This plate is the inboard wall of an outdoor robot's belt track and locates everything in it. From a 3 mm dowel in the rear one of two chassis bars (y ahead, z up, mm) it meets a second dowel at (52, 0); M4 threads 5 above and below each dowel; a gearmotor with a 12 mm boss at (34, 52) and six M3 threads on a 31 mm circle about (40.3, 49), the first 25° below ahead; 5.48 mm axle spigots at (75, −2), (−25, −14), (34, −14); M3 roller pins at (−80, 27.1), (−3, 54.1), (65, 37.6); an M4 spacer at (−49, 36.4); an M5 axle screw sliding from (−111, −2) to (−104, −2); and a 3 mm pin, held only here, at (−97, −9). The road lies at z −30, to be cleared by 8; a knock brings 100 N sideways at the sliding axle, and 40 are needed yearly.

Position matters most here, so the 3 mm 6061-T6 sheet is laser cut for its outline and screw holes, then reamed and milled where parts locate.

- The first dowel has a 3.02 mm round hole. The second has a slot with 1 mm of travel, so the bars' spacing cannot strain the plate.
- Spigots get 5.5 mm holes and the motor boss 12.02 mm.
- The lone pin gets 2.98 mm, a press fit.
- The sliding axle screw runs in a slot 5.1 mm wide.
- Four of the motor's six threads are used.

The outline wraps round the axes like a string. Its radius is only 6 mm at the two low spigots, which keeps the edge 10 mm above the road.

The knock gives 100 × 108 / (71 × 3² / 6), about 100 MPa across the holes at the rear bar, if the full height shares. The local peak there needs a test.

Every hole goes straight through, so one plate serves both sides.

The model, in FreeCAD:

```python
"""Inner plate. x points ahead and y up from the road, so the rear bar's dowel is at (-1, 30); the sheet's thickness runs along z.
In names such as BARS_Y and FLOOR_Z, and in under_run, y is ahead and z up, as in the brief."""

from math import acos, atan2, cos, degrees, dist, radians, sin, tan
import FreeCAD as App
import Part
from FreeCAD import Vector

CLEAR = {2: 2.4, 3: 3.4, 4: 4.5, 5: 5.5}  # ISO 273 medium
SHEET = 3  # thickness of this plate, and of the floor that the bars stand on
RIB_H = 1.8
BELT_T = 1.5
WHEEL_D = 53
DRIVE_D = 45
ROAD_D = 29
GUIDE_D = 14
GUIDE_LIFT = 0.5  # the guide rollers stand so far into the belt's straight runs
REAR_WHEEL, FRONT_WHEEL, DRIVE_WHEEL = (-109, BELT_T + WHEEL_D / 2), (74, BELT_T + WHEEL_D / 2), (33, 82)
ROAD_ROLLERS = [(y, BELT_T + ROAD_D / 2) for y in (-26, 33)]
UPPER_GUIDES_Y, FRONT_GUIDE_Y, SPACER_Y = (-81, -4), 64, -50
TENSION_SLOT, TENSION_SLOT_W = (-3, 4), 5.1  # travel of the rear axle; its screws fit the slots
JACK_PIN = (11, -7)
JACK_PIN_PRESS = 0.02  # the pin stands in a through hole and only its press holds it: R7 on m6
SHAFT_PLAY = 0.02
SPIGOT_D = 5.5
DOWEL_D = 3
DOWEL_SLOT = 1
SKID_H = 15
SKID_GAP = 0.5
PLATE_RADII = {"rear": 15, "road": 6, "front": 17, "guide": 7.5, "drive": 21.5}
PLATE_BROW = ((-55, 7), 63)  # arc of the upper edge: centre, radius
MOTOR_OFFSET = 7
MOTOR_RING = 31
MOTOR_BOSS_D = 12
MOTOR_CLOCK = -25  # the gearbox hangs ahead of its shaft and below it, clear of a laser beam inside the robot
MOTOR_SCREWS = (120, 0, -60, -120)  # the four of its six threads that are used
FLOOR_Z = 17
FLOOR_TOP = FLOOR_Z + SHEET
BAR_H = 20
BARS_Y = (-1, 51)
BAR_END_Z = (5, 15)


def polar(centre, radius, angle):
    return centre[0] + radius * cos(radians(angle)), centre[1] + radius * sin(radians(angle))


def run_normal(a, b):
    """Heading of the outward normal of the straight run from circle a to circle b, going anticlockwise."""
    (p, r), (q, s) = a, b
    return degrees(atan2(q[1] - p[1], q[0] - p[0]) - acos((r - s) / dist(p, q)))


def under_run(a, b, y, depth):
    """The point at y that lies depth inside the run from a to b."""
    angle = run_normal(a, b)
    start = polar(a[0], a[1] - depth, angle)
    return y, start[1] - (y - start[0]) / tan(radians(angle))


def string_face(circles):
    """The face inside a string pulled round the circles, which are listed anticlockwise."""
    normals = [run_normal(a, b) for a, b in zip(circles, circles[1:] + circles[:1])]
    edges = []
    for k, (centre, radius) in enumerate(circles):
        after, after_radius = circles[(k + 1) % len(circles)]
        start = Vector(*polar(centre, radius, normals[k]), 0)
        end = Vector(*polar(after, after_radius, normals[k]), 0)
        if (turn := (normals[k] - normals[k - 1]) % 360) > 0.01:
            arc_start = Vector(*polar(centre, radius, normals[k - 1]), 0)
            arc_middle = Vector(*polar(centre, radius, normals[k - 1] + turn / 2), 0)
            edges.append(Part.Arc(arc_start, arc_middle, start).toShape())
        edges.append(Part.LineSegment(start, end).toShape())
    return Part.Face(Part.Wire(edges))


BELT_WHEELS = [(REAR_WHEEL, WHEEL_D / 2), (FRONT_WHEEL, WHEEL_D / 2), (DRIVE_WHEEL, DRIVE_D / 2)]
FRONT_RUN, UPPER_RUN = BELT_WHEELS[1:], (BELT_WHEELS[2], BELT_WHEELS[0])
GUIDE_R = GUIDE_D / 2 + RIB_H  # the ribs' tips ride on the plain guide rollers
GUIDE_ROLLERS = [under_run(*run, y, GUIDE_R - GUIDE_LIFT) for run, y in zip((UPPER_RUN, UPPER_RUN, FRONT_RUN), (*UPPER_GUIDES_Y, FRONT_GUIDE_Y))]
SPACER_AT = under_run(*UPPER_RUN, SPACER_Y, SKID_H / 2 + SKID_GAP + RIB_H)
PLATE_CIRCLES = [(REAR_WHEEL, PLATE_RADII["rear"]), *((p, PLATE_RADII["road"]) for p in ROAD_ROLLERS), (FRONT_WHEEL, PLATE_RADII["front"]),
                 (GUIDE_ROLLERS[2], PLATE_RADII["guide"]), (DRIVE_WHEEL, PLATE_RADII["drive"]), PLATE_BROW]
GEARBOX_AT = polar(DRIVE_WHEEL, MOTOR_OFFSET, MOTOR_CLOCK)
MOTOR_HOLES = [polar(GEARBOX_AT, MOTOR_RING / 2, MOTOR_CLOCK + a) for a in MOTOR_SCREWS]
BAR_END_HOLES = [(y, FLOOR_TOP + z) for y in BARS_Y for z in BAR_END_Z]
FRAME_DOWELS = [(y, FLOOR_TOP + BAR_H / 2) for y in BARS_Y]
JACK_PIN_AT = REAR_WHEEL[0] + JACK_PIN[0], REAR_WHEEL[1] + JACK_PIN[1]
FIXED_AXLES = [FRONT_WHEEL, *ROAD_ROLLERS]
OUTER_PLATE_HOLES = [(3, False, GUIDE_ROLLERS), (4, False, [SPACER_AT])]
INNER_PLATE_HOLES = [*OUTER_PLATE_HOLES, (3, False, MOTOR_HOLES), (4, False, BAR_END_HOLES)]
INNER_PLATE_FITS = [(DOWEL_D - JACK_PIN_PRESS, [JACK_PIN_AT]), (DOWEL_D + SHAFT_PLAY, FRAME_DOWELS[:1]), (SPIGOT_D, FIXED_AXLES), (MOTOR_BOSS_D + SHAFT_PLAY, [DRIVE_WHEEL])]
OUTER_PLATE_SLOTS = [((REAR_WHEEL[0] + sum(TENSION_SLOT) / 2, REAR_WHEEL[1]), TENSION_SLOT[1] - TENSION_SLOT[0], TENSION_SLOT_W)]
INNER_PLATE_SLOTS = [*OUTER_PLATE_SLOTS, (FRAME_DOWELS[1], DOWEL_SLOT, DOWEL_D + SHAFT_PLAY)]


def hole_pattern(holes):
    return [Part.makeCylinder((size if tapped else CLEAR[size]) / 2, SHEET, Vector(*place, 0))
            for size, tapped, places in holes for place in places]


holes = INNER_PLATE_HOLES
fits = INNER_PLATE_FITS
slots = INNER_PLATE_SLOTS

outline, cutters = string_face(PLATE_CIRCLES), hole_pattern(holes)
for diameter, places in fits:
    for place in places:
        cutters.append(Part.makeCylinder(diameter / 2, SHEET, Vector(*place, 0)))
for (x, y), travel, width in slots:
    ends = [((x - travel / 2, y), width / 2), ((x + travel / 2, y), width / 2)]
    cutters.append(string_face(ends).extrude(Vector(0, 0, SHEET)))
plate = outline.extrude(Vector(0, 0, SHEET)).cut(cutters)

result = plate
Part.show(result)
```
